- Closes the lower end of a slim vertical ball screw module. It holds the screw's floating bearing and the lower bumpers.
- Datum: the module's back face and centre line; z forward.
- Room: 14 mm beyond the base's end.
- Bearing 6 x 19 x 6 on the axis at z 28. It sits 1 mm inside the block, and the shaft ends 9.5 mm inside.
- Base end: M4 threads at y ±21, z 10.5; 3 mm dowels at y ±22, z 3.5.
- Side covers: inner faces at y ±26, with ribs 2 mm high at z 27 to 33. Their lips, z 45 to 48, reach in to y ±11.5.
- Bumpers: M4 studs 3.5 mm long at y ±14, z 28. Together they push the block off the base with up to 2.5 kN.
- Strip clamp at z 48: M3 at y ±8.5, 8 mm from the outer end.
- One per machine, 200 a year.

The stop load pulls this block away from the base, so its two M4 screws decide whether it holds. The bumpers act at z 28 and the screws at z 10.5, so the block pries about its back edge: 2.5 kN x 28 / 10.5 / 2 = 3.3 kN a screw, or 380 MPa. Class 80 screws yield at 600 MPa. It holds, but a test should include it.

I mill it from 6061-T6 plate, 14 mm thick. The bearing pocket is 19 mm in diameter and 11 mm deep. It clears the shaft's end by 1.5 mm and leaves a closed 3 mm wall against dust.

The outline follows the side covers with 0.4 mm of play. A notch 10 mm high lets their ribs pass, and a crown 22.2 mm wide rises between the lips to carry the strip clamp.

One dowel seat is round, the other a slot toward it. Screw heads are sunk 4.4 mm, so the lower end stays flat.

CAD program (FreeCAD, mm):

```python
"""Z foot block."""

import FreeCAD as App
import Part
from FreeCAD import Vector

XP = Vector(1, 0, 0)
XN = Vector(-1, 0, 0)
ZP = Vector(0, 0, 1)
PITCH = {3: 0.5, 4: 0.7}
CLEARANCE = {4: 4.5}
COUNTERBORE = {4: 7.5}
DOWEL_SLOT = 1  # one seat of each pair of dowels is a slot, this much longer than wide
LEAD_IN = 0.5
PROFILE_PLAY = 0.4  # beside an extruded or sawn face
Z_HEIGHT = 48
COVER_RIB_HALF, COVER_RIB_HEIGHT = 3, 2  # inside a side cover, for the sensor rails' threads
SCREW_AXIS, SCREW_FLOATING_D, SCREW_STUB = 28, 19, 8.5
FLOAT_INSET = 1  # the floating bearing lies this far inside its pocket
Z_HALF = 28
Z_WALL = 2
Z_LIP = 3
Z_LIP_Y = 12
Z_FOOT, Z_CLAMP, Z_CLAMP_SCREW_Y = 14, (3, 13), 8.5
Z_FOOT_JOINT_M, Z_FOOT_JOINT_SCREW, Z_FOOT_JOINT_DOWEL = 4, (21, 10.5), (22, 3.5)
Z_BUMPER_M, Z_BUMPER_AT = 4, (14, SCREW_AXIS)
SENSOR_RAIL_Z_DOWN = 18


def drill(points, way, d, depth):
    return [Part.makeCylinder(d / 2, depth, p, -way) for p in points]


def tap(points, way, m, depth):
    return drill(points, way, m, depth) + drill(points, way, m - PITCH[m], depth + 2 * PITCH[m])


def ream(points, way, d, depth):
    return drill(points, way, d, depth) + drill(points, way, round(d) - 0.2, depth + 1)


def hole_and_slot(slot, hole, d, depth):
    """Seats for pairs of dowels: a reamed hole locates, and a slot that points at it takes up the error in their distance"""
    r, half = d / 2, DOWEL_SLOT / 2
    a, b = slot + Vector(0, -half, r), slot + Vector(0, half, r)
    c, e = slot + Vector(0, half, -r), slot + Vector(0, -half, -r)
    wire = Part.Wire([
        Part.LineSegment(a, b).toShape(),
        Part.Arc(b, slot + Vector(0, half + r, 0), c).toShape(),
        Part.LineSegment(c, e).toShape(),
        Part.Arc(e, slot - Vector(0, half + r, 0), a).toShape(),
    ])
    return ream([hole], XP, d, depth) + [Part.Face(wire).extrude(XN * depth)]


def counterbore(points, way, m, depth, sunk):
    return drill(points, way, CLEARANCE[m], depth) + drill(points, way, COUNTERBORE[m], sunk)


def seat(point, way, d, depth):
    """A bored seat with its lead-in."""
    return drill([point], way, d, depth) + [Part.makeCone(d / 2 + LEAD_IN, d / 2, LEAD_IN, point, -way)]


def pair(x, y, z):
    return [Vector(x, -y, z), Vector(x, y, z)]


side = Z_HALF - Z_WALL - PROFILE_PLAY
crown = Z_LIP_Y - 0.5 - PROFILE_PLAY
ledge = Z_HEIGHT - Z_LIP - PROFILE_PLAY
low = Z_HEIGHT - SENSOR_RAIL_Z_DOWN - COVER_RIB_HALF - 2
high = Z_HEIGHT - SENSOR_RAIL_Z_DOWN + COVER_RIB_HALF + 2
waist = side - COVER_RIB_HEIGHT
notch = [(side, low), (waist, low), (waist, high), (side, high)]  # for the covers' ribs

half = [(side, 0), *notch, (side, ledge), (crown, ledge), (crown, Z_HEIGHT)]
corners = [Vector(0, y, z) for y, z in half] + [Vector(0, -y, z) for y, z in reversed(half)]
foot = Part.Face(Part.makePolygon(corners + corners[:1])).extrude(XP * Z_FOOT)
notch_edges = [
    e for e in foot.Edges
    if abs(e.CenterOfMass.x - Z_FOOT / 2) < 0.001 and abs(abs(e.CenterOfMass.y) - waist) < 0.001
]
foot = foot.makeFillet(1.7, notch_edges)

cuts = seat(Vector(Z_FOOT, 0, SCREW_AXIS), XP, SCREW_FLOATING_D, FLOAT_INSET + SCREW_STUB + 1.5)  # for the floating 626 bearing
cuts += counterbore(pair(0, *Z_FOOT_JOINT_SCREW), XN, Z_FOOT_JOINT_M, Z_FOOT, 4.4)
cuts += hole_and_slot(*pair(Z_FOOT, *Z_FOOT_JOINT_DOWEL), 3, 5)
cuts += tap(pair(Z_FOOT, *Z_BUMPER_AT), XP, Z_BUMPER_M, 5)
cuts += tap(pair(sum(Z_CLAMP) / 2, Z_CLAMP_SCREW_Y, Z_HEIGHT), ZP, 3, 6)
for tool in cuts:
    foot = foot.cut(tool)

result = foot.removeSplitter()
Part.show(result)
```
